A pair of screw bearings sits in an aluminium block and has to be held in from below. The leg's whole push comes down on this holder: up to 3.9 kN in service, and 12 kN once if a drive runs away.

Datum: the block's lower face, measuring downward.

1. The bearings' outer ring is 35 mm across and lies 5 mm inside its bore. It must be clamped without play.
2. The block has four M4 threads, 9 mm deep, on a 46 mm circle.
3. A lock nut 25 mm across turns inside, down to 5 mm.
4. A pulley turns from 7 mm down; nothing may touch it.
5. All round is a 60 mm bore.

We need 300 a year.

There are only 7 mm between block and pulley, and 12 kN to hold. That asks for a thin, strong ring, so I turn it from C45 bar: a flange 57 mm across and 5 mm thick with a nose that reaches the bearing.

The nose is 34.8 mm outside, so it enters the 35 mm bore freely and presses on the outer ring only. It is 5.5 mm long for a 5 mm depth. The flange therefore stays 0.5 mm off the block, and the screws clamp the bearing, not the block. The 29 mm bore leaves 2 mm round the lock nut.

The flange ends 5.5 mm down, 1.5 mm from the pulley, so the screw heads must be countersunk flush. Each M4 takes 3 kN in a runaway: 3,000 / 8.8 = 341 N/mm². The flange bends between nose and screws at roughly 150 N/mm². Blackening is enough inside a closed housing.

The model, in build123d:

```python
"""Retainer. z = 0 is the flange's lower face, 5.5 mm below the block's, and z runs up toward the bearings.

BEARING_Z and RETAINER_Z are heights in the leg, where the block's lower face lies at 79."""

import math
from build123d import *

LEAD_IN = 0.5
BEARING_Z = 84
RETAINER_D, RETAINER_BORE, RETAINER_T, RETAINER_PCD, RETAINER_Z = 57, 29, 5, 46, 73.5
RETAINER_NOSE = 34.8
CLEARANCE = {4: 4.5, 5: 5.5, 6: 6.6, 8: 9}
COUNTERSINK = 9.2  # for ISO 10642 M4
DOWN = (Align.CENTER, Align.CENTER, Align.MAX)
FLIP = Rot(180, 0, 0)


def ring(diameter, start=45, count=4):
    """Holes evenly spaced on a circle."""
    turns = [math.radians(start + 360 * k / count) for k in range(count)]
    return [(diameter / 2 * math.cos(turn), diameter / 2 * math.sin(turn)) for turn in turns]


def half_section(*points):
    """Half a turned piece, as (radius, height)."""
    with BuildSketch(Plane.XZ) as section:
        Polygon(*points, align=None)
    return section.sketch


def bore(diameter, depth, lead_in=0):
    """A hole down from each current location."""
    Cylinder(diameter / 2, depth, align=DOWN, mode=Mode.SUBTRACT)
    if lead_in:
        Cone(diameter / 2, diameter / 2 + lead_in, lead_in, align=DOWN, mode=Mode.SUBTRACT)


def countersunk(depth):
    bore(CLEARANCE[4], depth, (COUNTERSINK - CLEARANCE[4]) / 2)


RETAINER_H = BEARING_Z - RETAINER_Z

nose = RETAINER_NOSE / 2
with BuildPart() as retainer:
    revolve(half_section((RETAINER_BORE / 2, 0), (RETAINER_D / 2, 0), (RETAINER_D / 2, RETAINER_T), (nose, RETAINER_T), (nose, RETAINER_H - LEAD_IN), (nose - LEAD_IN, RETAINER_H), (RETAINER_BORE / 2, RETAINER_H)), Axis.Z)
    with Locations(*[Pos(x, y) * FLIP for x, y in ring(RETAINER_PCD, 0)]):
        countersunk(RETAINER_T)

result = retainer.part
```
